The top of a pallet truck's fork ends in a tapered piece that slides under the pallet first and then carries its last boards. It continues a 190 mm wide steel deck, 5 mm thick, with its upper face flush. The deck's long edges are bent down to a 15 mm outer radius. From that deck's end it runs 140 mm forward to a front 136 mm wide. Under its sloping sides and front stands a bent strip whose outer corners have a 15 mm radius, and which it joins. When the fork is down, a fixed leg lies 10 mm below the deck's upper face. With 500 kg spread over 1,150 mm of fork, this stretch bears about 0.6 kN. Hands and pallet wood meet its edges. We build 400 a year.

Ten millimetres from the pallet face down to the fixed leg decide the thickness. A 5 mm plate continues the fork's deck at the same level and leaves 5 mm above the leg. It is S355, like a welded fork needs, and is laser-cut flat: the bent strip beneath gives the stiffness, so this piece needs no folds.

The outline tapers from 190 to 136 mm over 140 mm. Its two front corners are rounded to 15 mm to follow the strip, so that no point overhangs there to catch a pallet board. The corners at the wide end are square, and each stands 6 mm out of the deck's rounded edge, where a bare step would catch a hand or pallet wood as the fork draws back. Trimming this piece alone would still leave the ends of the strip beneath, which stand out by 3 mm. So once the piece is welded on, each step, the strip's end included, is filled with weld and ground to a slope at least 10 mm long, before coating. An 84 mm hole sits 56 mm from the wide end and leaves 14 mm of plate to that joint.

The load of 0.6 kN is small for a plate held along its sides and front. Tumbling breaks the cut edges before coating.

The part in build123d (millimetres):

```python
"""Fork tip."""

from build123d import *

FORK_HALF = 95
FORK_T = 5
FORK_R = 10
TAPER_Y, TIP_Y, TIP_HALF = 1100, 1240, 68
TIP_WINDOW_Y = 1156
TIP_WINDOW_D = 84


def circles(spots, d):
    with Locations(*spots):
        Circle(d / 2, mode=Mode.SUBTRACT)


def outline(points, r=0):
    """A closed outline; its corners are rounded to r."""
    with BuildSketch() as sketch:
        with BuildLine():
            FilletPolyline(*points, radius=r, close=True) if r else Polyline(*points, close=True)
        make_face()
    return sketch.sketch if sketch.face().normal_at().Z > 0 else outline(points[::-1], r)


# The wide end's corners stay square: weld, ground to a slope, fills their step to the deck's rounded edges.
TIP_PLAN = [(-FORK_HALF, 0), (-TIP_HALF, TIP_Y - TAPER_Y), (TIP_HALF, TIP_Y - TAPER_Y), (FORK_HALF, 0)]

with BuildPart() as part:
    with BuildSketch():
        add(outline(TIP_PLAN))
        fillet(vertices().group_by(Axis.Y)[-1], FORK_R + FORK_T)
        circles([(0, TIP_WINDOW_Y - TAPER_Y)], TIP_WINDOW_D)
    extrude(amount=FORK_T)

result = part.part
```
